Please design the lid that closes a clear polystyrene culture flask for good, liquid-tight all round. It also locates the next flask in a stack of ten.

Take the flask's rear edge as x = 0 and the joint face as z = 0. The body's flange is six-sided, 190 long and 123 wide, with 133 mm sides and a 51 mm front; corner radii are 6 at the rear, 5 at the shoulders and 1.5 at the front. A groove 1.2 wide and 1.0 deep runs round it, centred 1.35 inside the edge.

The flask above stands on a foot rib 1 mm wide and 1.8 high. Its outer face is 2.8 inside the edge at the sides and rear, and its front face is at x = 172.4. The stack puts 15 N on it. Caps touch if the foot bears lower than z = 1.1. Users look through the lid, at 4 to 60 °C, and wipe it with ethanol. We need 1,000,000 a year.

The lid must be clear and join polystyrene permanently, so it is the same polystyrene, injection moulded and ultrasonically welded. A tongue 0.7 wide and 0.9 deep centres it in the groove with 0.25 mm a side. The ridge on the tongue is 0.5 high, so its tip would reach 0.4 mm past the groove's floor; that much melts, and the spare groove holds the flash.

The plate is 1.5 mm thick, which puts the foot above the 1.1 mm at which caps touch. A rim 2 mm wide and 1.2 high surrounds the foot, with about 0.75 mm of play at the sides and rear, and stays below the 1.8 mm foot so that the floor above hangs clear. It stands over the tongue, so the welding horn can press there.

At the front the foot ends about 16 mm short of the rim, so a T-shaped rib 1 mm high stops it instead, with a gap of about 0.6 mm. All ribs are low and drafted for a plain two-plate mould.

The model, in build123d:

```python
"""Top plate. The rear edge is x = 0 and the joint face z = 0; the front points to -x, so the brief's x = 172.4 is -172.4 here."""

from math import atan2, cos, radians, tan
from build123d import *

LENGTH, WIDTH = 190, 123
SIDE_LENGTH, FRONT_WIDTH = 133, 51
FRONT_R, SHOULDER_R, REAR_R, LEAST_R = 1.5, 5, 6, 1
SEAM_Z = 37.7
SHOULDER_ANGLE = atan2((WIDTH - FRONT_WIDTH) / 2, LENGTH - SIDE_LENGTH)
WALL = 1.5
NOTCH_R = 0.4
DRAFT = 1.5
SHOULDER_DRAFT = 8
OVERHANG = 1.2
RAMP_X = -173
FOOT_H = 1.8
SEAM_INSET = 1.35
TONGUE_W, TONGUE_H, DIRECTOR_W, DIRECTOR_H = 0.7, 0.9, 0.6, 0.5
RIM_W, RIM_H, RIM_R = 2, 1.2, 0.7
TEE_W, TEE_H, TEE_SPAN = 1, 1, 32
DOWN = Plane((0, 0, 0), x_dir=(1, 0, 0), z_dir=(0, 0, -1))  # its +y is the near side
SEAM_SECTION = Plane((-SIDE_LENGTH / 2, WIDTH / 2 - SEAM_INSET, 0), x_dir=(0, -1, 0), z_dir=(1, 0, 0))  # its +y is down


def slope(angle):
    return tan(radians(angle))


def corners(inset, floor=False):
    """The six corners of the outline at the seam, or at the floor's underside, moved in by inset."""
    drop = SEAM_Z - FOOT_H if floor else 0
    side, shoulder = inset + drop * slope(DRAFT), inset + drop * slope(SHOULDER_DRAFT)
    half = WIDTH / 2 - side
    knee = (shoulder / cos(SHOULDER_ANGLE) - side) / tan(SHOULDER_ANGLE) - SIDE_LENGTH
    nose = inset + (RAMP_X - OVERHANG if floor else -LENGTH)
    far = [(-side, half), (knee, half), (nose, half - (knee - nose) * tan(SHOULDER_ANGLE))]
    return far + [(x, -y) for x, y in reversed(far)]


def corner_radii(inset):
    """Each pair of corners, counted from the front, with its radius; the rear pair comes first."""
    return [(pair, max(r - inset, LEAST_R)) for pair, r in ((2, REAR_R), (1, SHOULDER_R), (0, FRONT_R))]


def outline(inset=0, floor=False):
    with BuildSketch() as plan:
        Polygon(*corners(inset, floor), align=None)
        for pair, radius in corner_radii(inset):
            fillet(plan.vertices().group_by(Axis.X)[pair], radius)
    return plan.sketch


with BuildPart() as plate:
    with BuildSketch():
        add(outline())
    extrude(amount=WALL + RIM_H, taper=DRAFT)
    # Stacking rim, on which the welding horn bears
    with BuildSketch(DOWN.offset(-WALL - RIM_H)):
        add(outline(RIM_W))
    extrude(amount=RIM_H, taper=DRAFT, mode=Mode.SUBTRACT)
    fillet(plate.faces().filter_by(Plane.XY).sort_by(Axis.Z)[1].edges(), NOTCH_R)
    fillet(plate.faces().sort_by(Axis.Z)[-1].edges(), RIM_R)
    # T rib: the front stop for the foot rib of the flask above
    with BuildSketch(Plane.XY.offset(WALL)):
        with Locations((RAMP_X - TEE_W / 2, 0)):
            Rectangle(TEE_W, TEE_SPAN)
            Rectangle(LENGTH + RAMP_X - RIM_W, TEE_W, align=(Align.MAX, Align.CENTER))
    extrude(amount=TEE_H, taper=DRAFT)
    # Tongue and energy director, which melts in the groove until the plate lands on the flange
    with BuildSketch(SEAM_SECTION):
        Trapezoid(TONGUE_W, TONGUE_H, 90 - DRAFT, align=(Align.CENTER, Align.MIN))
        with Locations((0, TONGUE_H)):
            Polygon((-DIRECTOR_W / 2, 0), (DIRECTOR_W / 2, 0), (0, DIRECTOR_H), align=None)
    sweep(path=outline(SEAM_INSET).wire())

result = plate.part
```
